Four fingers of a prosthetic hand stand on one cross-piece in the palm. Please design it; 20 are needed a year.

Datum: the plane of the finger axes is y = 0, with y toward the back of the hand and x from the middle.

- Fingers stand on its top at x = ±10.7 and ±32.1. Each has a tenon 6 mm wide and 2 mm deep, running along y, and an M3 insert at y = 4 for an M3 × 6 screw from below, of which 4 mm go into the insert.
- At each finger a 0.5 mm braided tendon comes up at y = −3, slanting in from the side and sliding under load. Its end returns at y = −6.3, 0.7 mm to +x, and is knotted underneath.
- The palm shell grips the piece behind y = 7.2 in a groove cut to suit, whose floor is at y = 12.5. Three M2 × 5 screws come through 2 mm of shell at x = 0 and ±21.4.
- The side walls stand 87.5 mm apart.

Worst load: 190 N downward at y = −3.

190 N acts 10.2 mm in front of the shell's grip, which makes 1.9 N m. A flat bar 4 mm thick and 83.5 mm long carries that at about 12 MPa, even if the four grooved strips are left out of the section.

Strength alone would allow plastic. The threads decide: an M2 insert is 3 mm across and would leave 0.5 mm each side in a 4 mm edge. In 6061-T6 the three holes are tapped directly, 4.5 mm deep for the 3 mm of screw that arrive. The bar is milled from flat stock, which needs no tooling of its own, and anodised.

Grooves 6.2 mm wide and 2 mm deep keep the fingers from turning, and leave 2 mm under each M3 screw, so that 4 mm of it reach the insert. The tendons pass 2 mm eyes whose lower mouths are rounded to 1 mm, since they slide there at a slant. The knots sit under 1 mm holes, too small to let them through.

CAD program (FreeCAD, mm):

```python
"""Knuckle bar. The fingers' axes lie on y = 0."""

import FreeCAD as App
import Part
from FreeCAD import Vector

BOARD_Y = 19.5
PLAY = 0.2
M2_GRIP = 2
M3_FREE = 3.4
M2_CORE = 1.6
FINGERS = ("little", "ring", "middle", "index")
FINGER_PITCH = 21.4
FINGER_Y = 5
KNUCKLE_R = 9
STRAND_X = 0.7
TENON_WIDTH = 6
TENON_DEPTH = 2
BASE_SCREW_Y = 4
BAR_LENGTH, BAR_THICK, BAR_CORNER, BAR_CHAMFER = 83.5, 4, 3.5, 0.4
BAR_FRONT, BAR_BACK = -KNUCKLE_R, BOARD_Y - M2_GRIP - FINGER_Y  # from the fingers' axes
EYE_Y, EYE_D, EYE_R, BAR_TAP_DEPTH, BAR_DRILL_DEPTH = -3, 2, 1, 4.5, 5.7
DEAD_END = (STRAND_X, -6.3)  # the tendon's end is knotted under this hole
CORD_HOLE = 1
FINGER_X = {name: (k - 1.5) * FINGER_PITCH for k, name in enumerate(FINGERS)}
BAR_SCREWS = (-FINGER_PITCH, 0, FINGER_PITCH)

bar = Part.makeBox(BAR_LENGTH, BAR_BACK - BAR_FRONT, BAR_THICK, Vector(-BAR_LENGTH / 2, BAR_FRONT, 0))
corners = [e for e in bar.Edges if abs(e.CenterOfMass.z - BAR_THICK / 2) < 0.01]
bar = bar.makeFillet(BAR_CORNER, corners)
rims = [e for e in bar.Edges if abs(e.CenterOfMass.z - BAR_THICK / 2) > BAR_THICK / 2 - 0.01]
bar = bar.makeChamfer(BAR_CHAMFER, rims)

for x in FINGER_X.values():
    width = TENON_WIDTH + PLAY
    bar = bar.cut(Part.makeBox(width, 40, 2 * TENON_DEPTH, Vector(x - width / 2, -20, BAR_THICK - TENON_DEPTH)))
    for hole_x, hole_y, diameter in (
        (x, BASE_SCREW_Y, M3_FREE),
        (x, EYE_Y, EYE_D),
        (x + DEAD_END[0], DEAD_END[1], CORD_HOLE),
    ):
        bar = bar.cut(Part.makeCylinder(diameter / 2, 2 * BAR_THICK, Vector(hole_x, hole_y, -BAR_THICK)))

eyes = [
    e
    for e in bar.Edges
    if isinstance(e.Curve, Part.Circle)
    and abs(e.CenterOfMass.z) < 0.01
    and abs(e.Curve.Radius - EYE_D / 2) < 0.01
]
bar = bar.makeFillet(EYE_R, eyes)  # the tendons slide over these mouths

for x in BAR_SCREWS:  # M2
    mouth = Vector(x, BAR_BACK, BAR_THICK / 2)
    bar = bar.cut(Part.makeCylinder(1, BAR_TAP_DEPTH, mouth, Vector(0, -1, 0)))
    bar = bar.cut(Part.makeCylinder(M2_CORE / 2, BAR_DRILL_DEPTH, mouth, Vector(0, -1, 0)))

result = bar
Part.show(result)
```
